One reagent line has to become eight, with no channel favoured. This part does it in a bench dispenser; it hangs on its own hoses above the dispensing head, where 29 mm of height is free.

On one face it receives the feed piece: a round plug of 12.08 mm that enters 1.7 mm deep, with a flange of 14.1 mm resting on that face. The joint must be permanent and tight.

Eight steel nipples lead out of the opposite face. Each has a 2.04 mm shank that needs 3.5 mm of seat, and a head 2.8 mm across and 0.4 mm thick on the wet side. The hoses swell to 2.3 mm over their barbs.

Pressure reaches 1 bar. Reagent held inside is lost, so keep the volume small. It meets water and 70 % ethanol and is autoclaved at 121 °C. We make 500 a year.

PP withstands the autoclave and the liquids, and a feed piece of the same plastic can be welded to it. The shape is simple enough to mill at 500 a year: a block of 17 x 21 x 6 mm with 2 mm corners.

The round chamber is 12 mm across and 2.5 mm deep. The feed's plug fills 1.7 mm of that, so the liquid layer is 0.8 mm high: π x 6² x 0.8 = 90 µL, less the nipples' heads.

The eight 2 mm holes lie on a circle of 4.5 mm radius, 45° apart, all equally far from the central feed. Neighbours are 3.4 mm apart, which leaves 0.6 mm between the heads and 1.1 mm between the hoses.

The nipples are pressed in from the chamber, so pressure holds their heads on their seats. Behind the chamber, 3.5 mm of material remains to grip the shanks.

The part in build123d (millimetres):

```python
"""Manifold: the chamber opens at z = 0, and the nipples leave at the top."""

from math import radians, tan
from build123d import *

X = Vector(1, 0, 0)
Z = Vector(0, 0, 1)
CUT = Mode.SUBTRACT
MANIFOLD_T, CHAMBER_D, CHAMBER_H, BRANCH_R, BRANCH_SEAT = 6, 12, 2.5, 4.5, 2
BRANCH_HOLES = [(BRANCH_R * X).rotate(Axis.Z, 101 + 45 * k) for k in (0, -1, 1, -2, 2, -3, 3, -4)]


def rect(x0, x1, y0, y1, r=0, mode=Mode.ADD):
    with Locations(((x0 + x1) / 2, (y0 + y1) / 2)):
        RectangleRounded(x1 - x0, y1 - y0, r, mode=mode) if r else Rectangle(x1 - x0, y1 - y0, mode=mode)


def block(x0, x1, y0, y1, z0, z1, r=0, taper=0, mode=Mode.ADD):
    """Extrudes a rectangle with corners r from z0 to z1."""
    with BuildSketch(Plane.XY.offset(z0)) as sketch:
        rect(x0, x1, y0, y1, r)
    return extrude(sketch.sketch, z1 - z0, taper=taper, mode=mode)


def aim(point, way=Z):
    return Location(Plane(tuple(Vector(point)), z_dir=way))


def pegs(points, d, length, way=Z, taper=0, mode=Mode.ADD):
    """Round bosses that run from the points along way."""
    with Locations(*(aim(p, way) for p in points)):
        size = (Align.CENTER, Align.CENTER, Align.MIN)
        if taper:
            Cone(d / 2, d / 2 - length * tan(radians(taper)), length, align=size, mode=mode)
        else:
            Cylinder(d / 2, length, align=size, mode=mode)


def holes(points, d, depth, way=Z, taper=0):
    pegs(points, d, depth, way, taper, CUT)


with BuildPart() as body:
    block(-8.5, 8.5, -10.5, 10.5, 0, MANIFOLD_T, 2)
    holes([(0, 0, 0)], CHAMBER_D, CHAMBER_H)
    holes(BRANCH_HOLES, BRANCH_SEAT, MANIFOLD_T)

result = body.part
```
